When a bar snaps, the handles of a bolt cutter slam shut. This part softens the landing before steel meets steel.

- It sits on a steel peg, 8 mm in diameter and 22.5 mm long, that stands on a flat seat 11 mm wide. The peg has a groove 0.8 mm deep, from 5 to 8 mm above the seat, and the edge of its free end is rounded by 1.5 mm.
- A flat steel lug, 6 mm wide and 12 mm long, comes down along the peg's axis. It must first touch this part 25 mm above the seat.
- The lug then travels 2.5 mm further and must land on the bare end of the peg. Nothing may lie between them.
- It must stay on when the tool is shaken or hung up, and be replaceable by hand.
- Rain, grease and frost. 10,000 a year.

The lug has to reach the peg's bare end, so this is a sleeve, open at both ends. At 25 mm long it stands 2.5 mm above the peg and is squeezed by a tenth of its length before the steel takes over.

TPU suits the job: it is tough, springs back after each blow and stands grease. The outside is 11 mm, matching the seat. The bore is 7.2 mm, 0.8 mm smaller than the peg, so the sleeve grips all along it. That leaves a wall of 1.9 mm.

A bead inside, 0.8 mm high, drops into the peg's groove and keeps the sleeve from creeping off. The bead slopes on the side that leads onto the peg. The upper rim is rounded by 0.5 mm.

It is injection moulded on a pin and stripped off over the bead.

The part in FreeCAD (millimetres):

```python
"""Buffer."""

import FreeCAD as App
import Part
from FreeCAD import Vector

STOP_W = 11
BUFFER_L = 25
PEG_D = 8
PEG_BEAD_AT = 5
BEAD_W = 3
BEAD_H = 0.8
BUFFER_TIGHT = 0.8


def turned(points):
    """A solid of revolution from points (r, z) about Z."""
    outline = [Vector(r, 0, z) for r, z in points]
    face = Part.Face(Part.makePolygon(outline + outline[:1]))
    return face.revolve(Vector(0, 0, 0), Vector(0, 0, 1), 360)


def beaded_bore(d, depth, z):
    """The buffer's bore, with a bead that starts at z."""
    r = d / 2
    bead = [(r, z), (r - BEAD_H, z + BEAD_W / 2), (r - BEAD_H, z + BEAD_W - BEAD_H / 2), (r, z + BEAD_W)]
    return turned([(0, 0), (r, 0), *bead, (r, depth), (0, depth)])


def buffer_bore():
    return beaded_bore(PEG_D - BUFFER_TIGHT, BUFFER_L, PEG_BEAD_AT)


buffer = Part.makeCylinder(STOP_W / 2, BUFFER_L)
top_edges = [e for e in buffer.Edges if e.BoundBox.ZMin > BUFFER_L / 2]
buffer = buffer.makeFillet(0.5, top_edges).cut(buffer_bore())

result = buffer
Part.show(result)
```
